This is the rear half of a grease coupler: it joins the pipe to the front sleeve and is the cylinder for a ring piston. Distances run forward from the sleeve's rear face, which seats on this part. The sleeve is tapped M15 x 1 for 14 mm, then has a 14 mm bore. The piston is 10.95 mm in diameter, with an O-ring for an 11 mm cylinder centred at 18; its 13 mm flange must be stopped at 23 when it is pushed back. Two springs, the larger 10.2 mm outside, stand at 3, where a 4.8 mm plunger tail with a 3 mm bore also stops. Behind, a 1/8 NPTF male pipe enters by 6.5 mm. Working pressure is 517 bar, proof 775 bar, and the sleeve pulls forward with 4.9 kN. The coupler must enter gaps 25 mm wide. 10,000 a year, for outdoor use.

The cylinder has to fit inside the sleeve's 14 mm bore, so its nose is 13.8 mm outside and 11 mm inside, a 1.4 mm wall. At proof pressure the hoop stress is 77.6 × (13.8² + 11²)/(13.8² − 11²) = 348 MPa, right at the yield of plain structural steel. Quenched and tempered 42CrMo4 leaves a margin.

It is turned from 19 mm hexagon bar, zinc plated and baked. Over the corners the hexagon is 21.9 mm, which enters a 25 mm gap. The nose's end stops the piston's flange, and a chamfered mouth leads the O-ring in. The pocket is 20 mm deep and its floor carries both springs. It ends 1 mm before the thread relief, so the two cuts never thin the same wall.

A 3 mm passage continues the plunger's bore to the taper port. The tail narrows to 13 mm, with 1.4 mm left round the port's mouth.

The part in CadQuery (millimetres):

```python
"""Coupler fitting. z runs rearward from the nose's end; the sleeve's rear face seats at z = 23."""

import math
import cadquery as cq

NPT_1_8 = (10.13, 0.941)  # 1/8 NPTF, as (major diameter, pitch), at the gauge plane, which is the mouth of the female
TAPER = 1 / 16
PIPE_THREAD_DEEP = 0.68
M15 = (15, 1)
RELIEF_W, RELIEF_DEEP = 2, 0.8  # thread relief, in pitches
PORT_TAP = 8
PORT_CORE_DEPTH = 9.5
FITTING_AF, FITTING_SPIGOT, FITTING_HEX, FITTING_L, FITTING_TAIL_D = 19, 23, 30.5, 37, 13
FITTING_NOSE_D, FITTING_NOSE, POCKET_D, POCKET, PASSAGE_D = 13.8, 11, 11, 20, 3  # the pocket is the piston's cylinder


def pipe_major(thread, depth):
    """Of a pipe thread, so far past its gauge plane."""
    return thread[0] - TAPER * depth


def pipe_core(thread, depth):
    return pipe_major(thread, depth) - 2 * PIPE_THREAD_DEEP * thread[1]


def pipe_port(thread, length, depth, mouth=0, way=1):
    """The turned outline of a female pipe thread from its mouth inward, and of the tapered core beyond it."""
    steps = [(thread[0], 0), (pipe_major(thread, length), length), (pipe_core(thread, length), length), (pipe_core(thread, depth), depth)]
    return [(d, mouth + way * z) for d, z in steps]


def corners(across_flats):
    """A round size just over the corners of a hexagon."""
    return math.ceil(across_flats / math.cos(math.radians(30)) + 0.1)


FITTING_OUT = [(FITTING_NOSE_D - 0.4, 0), (FITTING_NOSE_D, 0.2), (FITTING_NOSE_D, FITTING_NOSE), (M15[0], FITTING_NOSE + 0.6), (M15[0], FITTING_SPIGOT), (FITTING_AF - 0.5, FITTING_SPIGOT),
               (corners(FITTING_AF), FITTING_SPIGOT + 1.3), (corners(FITTING_AF), FITTING_HEX - 1.3), (FITTING_AF - 1.5, FITTING_HEX), (FITTING_TAIL_D, FITTING_L)]
FITTING_IN = [(POCKET_D + 1, 0), (POCKET_D, 1.4), (POCKET_D, POCKET), (PASSAGE_D, POCKET), (PASSAGE_D, FITTING_L - PORT_CORE_DEPTH),
              *pipe_port(NPT_1_8, PORT_TAP, PORT_CORE_DEPTH, FITTING_L, -1)[::-1]]


def turn(outline):
    """Revolves a turned outline about the z axis."""
    points = [(0, outline[0][1]), *[(d / 2, z) for d, z in outline], (0, outline[-1][1])]
    return cq.Workplane("XZ").polyline(points).close().revolve(360, (0, 0), (0, 1))


def flat_bar(across_flats, length):
    """A length of hexagon bar with a corner toward x."""
    return cq.Workplane("XY").polygon(6, across_flats / math.cos(math.radians(30))).extrude(length)


def groove(d, deep, z, width):
    """The ring that a groove takes out of a round of diameter d."""
    return cq.Workplane("XY").workplane(offset=z).circle(d / 2 + 0.1).circle(d / 2 - deep).extrude(width)


def relief(thread, shoulder, side):
    """A thread's relief groove, above (1) or below (-1) its shoulder."""
    return groove(thread[0], RELIEF_DEEP * thread[1], shoulder, side * RELIEF_W * thread[1])


result = (
    flat_bar(FITTING_AF, FITTING_L)
    .intersect(turn(FITTING_OUT))
    .cut(relief(M15, FITTING_SPIGOT, -1))
    .cut(turn(FITTING_IN))
)
```
